- This is the inner bearing of a wheel's axle in a small robot car. The axle turns at about 130 rpm.
- It is held in an aluminium wall, 1.52 mm thick, with a hole of 4.5 mm. Datum: the wall's outer face.
- The axle's journal is 1.95 mm in diameter. It enters from outside and ends 0.5 mm short of the datum.
- A gear on the axle, with a hub of about 5.6 mm, starts 4.15 mm outside the datum. It must run against the bearing's end with about 0.15 mm of play.
- Load: up to 17 N radially, standing still, when a pupil presses on the car.
- Dry classroom, little grease, no upkeep.
- 6,000 a year.

A short sleeve with a shoulder meets all of this, and free-cutting brass turns quickly and runs well on steel with little grease.

The spigot is 4.53 mm, so it goes into the wall's hole with 0.03 mm of interference. It is 0.3 mm longer than the wall is thick, which puts its lead-in chamfer behind the wall and leaves the grip at full diameter. The 6 mm body stops on the wall and sets the bearing square.

The body is 4.0 mm long. Its end is the thrust face for the gear and leaves the 0.15 mm of play.

The bore is 2.0 mm, 0.05 over the journal, with a small countersink where the axle enters. Pressing may close the bore a little inside the spigot, but the journal never reaches that far. At 17 N, on about 3.1 mm of plain bearing length, the pressure is 17/(1.95 × 3.1) = 2.8 MPa.

The model, in FreeCAD:

```python
"""Axle bush."""

import FreeCAD as App
import Part
from FreeCAD import Vector

COUNTERSINK = 0.2
SHEET_T = 1.52
BUSH_D = 6.0
BUSH_LENGTH = 4.0
BUSH_SPIGOT = 4.53
BUSH_BORE = 2.0
BUSH_CHAMFER = 0.3

bottom = -(SHEET_T + BUSH_CHAMFER)

bush = Part.makeCylinder(BUSH_D / 2, BUSH_LENGTH)
spigot = Part.makeCylinder(BUSH_SPIGOT / 2, -bottom, Vector(0, 0, bottom))
bush = bush.fuse(spigot).removeSplitter()

# the outer rims at both ends
rims = [e for e in bush.Edges
        if min(abs(e.CenterOfMass.z - z) for z in (bottom, BUSH_LENGTH)) < 1e-4]
bush = bush.makeChamfer(BUSH_CHAMFER, rims)

bore = Part.makeCylinder(BUSH_BORE / 2, BUSH_LENGTH - bottom, Vector(0, 0, bottom))
sink = Part.makeCone(BUSH_BORE / 2, BUSH_BORE / 2 + COUNTERSINK, COUNTERSINK,
                     Vector(0, 0, BUSH_LENGTH - COUNTERSINK))
bush = bush.cut(bore).cut(sink)

result = bush
Part.show(result)
```
